- Lies on a sliding carriage and hooks a support arm over its top edge.
- Datum: the carriage's front face, its top face and the arm's middle.
- Carriage top: solid from the front face to 75 behind it, with four M16 threads 50 behind it, at ±34 and ±102.
- In front: an upright foot plate, 30 thick and 240 wide, its back on the datum face and its top 30 above the carriage.
- Above: two arm cheeks, 30 thick, at ±68, which start 30 over the carriage's top.
- Load: 29.4 kN down, 177 in front of the datum face. Take it that these four screws alone stop the arm from tilting.
- Yearly: 48.

If these screws hold the arm alone, it tilts over the carriage's front edge with 29.4 × 0.177 = 5.2 kN m. At 50 mm behind the edge that is 104 kN, or 26 kN a screw: 166 MPa in an M16.

The same moment bends the plate at its front edge. With 240 mm of width and 30 of thickness it sees 145 MPa; a 20 mm plate would see 325. The cheeks welded on top stiffen it further.

It is 85 mm deep, which leaves 35 behind the screws. The inner and outer screws lie 19 mm either side of a cheek's faces, so each head has 7 mm for the weld. The plate is a plain plasma-cut rectangle of S355, welded to the upright plate and cheeks, then drilled 17.5.

The model, in FreeCAD:

```python
"""Arm top plate.

x runs outward from the vehicle's middle, so the carriage's front face lies at x = 975; y = 0 is the arm's middle and z = 0 the carriage's top.
"""

import FreeCAD as App
import Part
from FreeCAD import Vector

CARRIAGE_FACE = 975
ARM_T = 30
ARM_FOOT_L = 240
ARM_FOOT_X = 890
ARM_TOP_BOLT_X = 925
ARM_TOP_BOLT_Y = (-102, -34, 34, 102)
CLEARANCE = {3: 3.4, 4: 4.5, 5: 5.5, 6: 6.6, 8: 9, 10: 11, 12: 13.5, 14: 15.5, 16: 17.5, 20: 22, 24: 26}


def holes(diameter, points, depth):
    return [Part.makeCylinder(diameter / 2, depth, Vector(x, y, 0)) for x, y in points]


def make_arm_top_plate():
    plate = Part.makeBox(CARRIAGE_FACE - ARM_FOOT_X, ARM_FOOT_L, ARM_T, Vector(ARM_FOOT_X, -ARM_FOOT_L / 2, 0))
    return plate.cut(holes(CLEARANCE[16], [(ARM_TOP_BOLT_X, y) for y in ARM_TOP_BOLT_Y], ARM_T))


result = make_arm_top_plate()
Part.show(result)
```
